Outside air enters here and is shared among four sampling channels. Datum: the underside of the shelf that it hangs from, at the middle of the row; x along the row, y toward the back, z up. The shelf has M4 clearance holes at x = ±28, y = 0.

Four flow sensors, each 20 x 18 mm, screw in from below with M6 ends 5 mm long, at x = ±14 and ±42, y = 0. Their upper faces lie at z = -30. The air inlet, also M6, comes from the back at x = -35, z = -20. Both kinds seal on flat faces.

Moist air must not condense inside, so a thermoelectric module 20 x 20 x 3.5 mm warms the part from the back at x = 0. A heat sink clamps it there with M3 screws at x = ±14.5, z = -12.5. Flow is up to 470 mL a minute, one channel at a time. The air goes to trace analysis, so trapped volume must be small and the passages fit to be lined. 60 a year.

One warm block with one straight passage meets most of this. 6061-T6 spreads the module's heat along the row, and at 110 x 20 x 30 mm it weighs under 0.2 kg. It is milled and drilled from bar.

A 5 mm gallery runs the full length at z = -20, level with the inlet. That is also the tapping size for M6, so both ends are threaded and plugged after cleaning and lining. At 470 mL a minute the air moves at 0.4 m/s, so pressure loss is negligible, and the gallery holds about 2 mL.

Four M6 ports rise into it from below, 7 mm deep for the sensors' 5 mm ends. The flat faces round them are the seal seats.

The module sits in a square seat 0.6 mm deep, which places it while the sink is screwed on. Its corners are relieved, because a cutter cannot leave them square. The M3 and M4 threads are blind and end clear of the gallery. The passages are masked during anodising.

CAD program (build123d, mm):

```python
"""Manifold. z = 0 is its lower face here, which is z = -30 from the shelf; x and y are as in the brief."""

from build123d import *

PITCH = {2: 0.4, 2.5: 0.45, 3: 0.5, 4: 0.7, 5: 0.8, 6: 1.0}
CHANNELS = (-42, -14, 14, 42)
MANIFOLD, MANIFOLD_SCREWS, GALLERY_D, GALLERY_Z, PORT_M = (110, 20, 30), (-28, 28), 5, 10, 6
INLET_X = -35
COOLER, COOLER_Z, COOLER_SEAT = (20, 20, 3.5), 17.5, 0.6  # its warm face holds the manifold above the dew point
SINK_SCREWS = 29
Z = (0, 0, 1)
X = (1, 0, 0)
DOWN = (0, 0, -1)
FRONT = (0, -1, 0)
STAND = (Align.CENTER, Align.CENTER, Align.MIN)


def drill(at, along, d, depth):
    add(Solid.make_cylinder(d / 2, depth, Plane(at, z_dir=along)), mode=Mode.SUBTRACT)


def tap(at, along, m, depth):
    """A blind thread with its tapping hole running on."""
    drill(at, along, m, depth)
    drill(at, along, m - PITCH[m], depth + 4 * PITCH[m])


def span(width, middle=0):
    return middle - width / 2, middle + width / 2


length, depth, height = MANIFOLD
with BuildPart() as manifold:  # its passages are masked for anodising; they go out to be lined with fused silica, which is left undrawn
    Box(*MANIFOLD, align=STAND)
    drill((-length / 2, 0, GALLERY_Z), X, GALLERY_D, length)
    for side in (-1, 1):
        drill((side * length / 2, 0, GALLERY_Z), (-side, 0, 0), PORT_M, 8)
    for x in CHANNELS:
        drill((x, 0, 0), Z, PORT_M, 7)
        drill((x, 0, 0), Z, PORT_M - PITCH[PORT_M], GALLERY_Z)
    drill((INLET_X, depth / 2, GALLERY_Z), FRONT, PORT_M, 7)
    drill((INLET_X, depth / 2, GALLERY_Z), FRONT, PORT_M - PITCH[PORT_M], depth / 2)
    for x in MANIFOLD_SCREWS:
        tap((x, 0, height), DOWN, 4, 7)
    for x in span(SINK_SCREWS):
        tap((x, depth / 2, COOLER_Z), FRONT, 3, 9)
    with BuildSketch(Plane.XZ.offset(-depth / 2)):  # seat of the cooler, its corners relieved
        with Locations((0, COOLER_Z)):
            Rectangle(COOLER[0] + 0.2, COOLER[1] + 0.2)
            with GridLocations(COOLER[0] - 1.8, COOLER[1] - 1.8, 2, 2):
                Circle(1.6)
    extrude(amount=COOLER_SEAT, mode=Mode.SUBTRACT)

result = manifold.part
```
